- Insulates a live circuit board from the earthed steel floor of a power supply.
- Datum: x from the case's left side, y from its front face, z up from its underside.
- Floor: top at z 0.8, flat from x 2.2 to 65.8.
- The board's solder tails end at z 3. Mains needs 2.5 mm of air to earth, or insulation.
- Standoffs 5.5 mm across rise at (x, y) (47.5, 29), (6, 34.3), (35, 113.5), (61.7, 148) and (17, 180.5).
- An earth stud at (62, 28) needs bare floor up to y 32.5.
- Behind y 175.5 the board carries only 12 V.
- No live tail stands in front of y 36, and left of x 15 none in front of y 42.
- Warm air, flame-retardant material, 200,000 a year.

The solder tails stand 2.2 mm above the floor, less than the 2.5 mm that mains needs, so the floor must be covered. Self-adhesive polycarbonate film, V0 and 0.25 mm thick, does it and still leaves 1.95 mm under the tails. It is cut on a steel-rule die, which asks for round corners.

The film covers the whole flat width, 63.6 mm, from y = 32.5 behind the earth stud to y = 175.5. That also clears the first and last standoffs, so they need no holes.

The standoff at (35, 113.5) gets a round hole of 6.3 mm, 0.4 mm clear all round. At (61.7, 148) such a hole would leave only 0.95 mm of film to the right edge, too little for two rules side by side. There a notch 6.3 mm wide is open to that edge. The one at the front left stands so near the corner that a hole would break through the front edge. There the corner is cut out instead. With its corners rounded, that bares the floor up to y = 38.45 at the left edge, still 3.5 mm short of the nearest live tail.

Cut straight through, the notch and the corner cut-out would each leave two square corners where they meet the film's edges. These are rounded to 1 mm, like the film's other corners.

The part in FreeCAD (millimetres):

```python
"""Floor liner. x and y are the brief's; z 0 is the floor's top, 0.8 mm above the case's underside."""

import FreeCAD as App
import Part
from FreeCAD import Vector

WIDTH = 68
T, COVER_T, BEND_R = 0.8, 0.6, 0.8  # sheet of the floor; of the case's side walls; inside radius of the floor's bends
LEFT = COVER_T
RIGHT = WIDTH - COVER_T
OUTER_R = BEND_R + T
STANDOFF_D = 5.5
STUD_AT = (62, 28)
STUD_ROOM = 4.5
SUPPORTS = ((47.5, 29), (6, 34.3), (35, 113.5), (61.7, 148), (17, 180.5))
LINER_T = 0.25
LINER_END = 175.5
FLOOR_LINER_Y = STUD_AT[1] + STUD_ROOM


def span(x0, x1, y0, y1):
    """A rectangle of the liner's thickness, between limits."""
    return Part.makeBox(x1 - x0, y1 - y0, LINER_T, Vector(x0, y0, 0))


room = STANDOFF_D / 2 + 0.4
liner = span(LEFT + OUTER_R, RIGHT - OUTER_R, FLOOR_LINER_Y, LINER_END)
liner = liner.cut(span(0, SUPPORTS[1][0] + room, 0, SUPPORTS[1][1] + room))
notch_x, notch_y = SUPPORTS[3]  # too near the right edge for a hole
liner = liner.cut(span(notch_x - room, WIDTH, notch_y - room, notch_y + room))

# every corner of the outline, inside and outside
corners = [e for e in liner.Edges if e.BoundBox.ZLength > LINER_T / 2]
liner = liner.makeFillet(1, corners)

liner = liner.cut(Part.makeCylinder(room, LINER_T, Vector(*SUPPORTS[2], 0)))

result = liner
Part.show(result)
```
